- Ties the two halves of a robot's sheet steel cover together across their seam, on top.
- Both sheets are 2 mm thick and level, with a 1.5 mm gap between them. The tab belongs to the front sheet and works from below.
- The front half comes off by sliding forward, so nothing may hook behind the rear one.
- An M6 screw comes down through the rear sheet, 8 mm behind the seam's middle, and reaches 6 mm below that sheet.
- Load: a knee on the rear sheet by the seam, 500 N at the screw.
- Outdoors, painted with the cover. Two on each robot, 200 a year.

A flat tab does the job: it slides out from under the rear sheet with the front half. It is laser cut from S235, 40 × 30 mm with 3 mm corners, and welded under the front sheet.

The screw sets the thickness. It reaches 6 mm below the sheet, so a 6 mm tab uses all of it and gives a thread one diameter long, with no loose nut to hold under a closed cover. The thread is cut after welding.

The tab lies evenly about the seam, which gives 19 mm of overlap on the front sheet for the weld and as much under the rear one. The hole is 12 mm from the free end.

From the front sheet's edge to the screw is 8.75 mm. A knee's 500 N makes 4.4 Nm there, or 24 MPa in a 30 × 6 section.

CAD program (OpenSCAD, mm):

```openscad
// Deck tab. x points forward, with the seam's middle at x = 46; z = 0 is the tab's underside.

$fn = 96;

eps = 0.01;

seam_x = 46;
width = 40;
thickness = 6;
deck_screw_x = seam_x - 8;
deck_tab_w = 30;
corner_r = 3;
screw_d = 6;

// A block centred on the origin, with rounded upright edges.
module block(size, radius) {
    linear_extrude(size.z)
        offset(r = radius)
            square([size.x - 2 * radius, size.y - 2 * radius], center = true);
}

difference() {
    translate([seam_x, 0, 0])
        block([width, deck_tab_w, thickness], corner_r);

    translate([deck_screw_x, 0, -eps])
        cylinder(d = screw_d, h = thickness + 2 * eps);
}
```
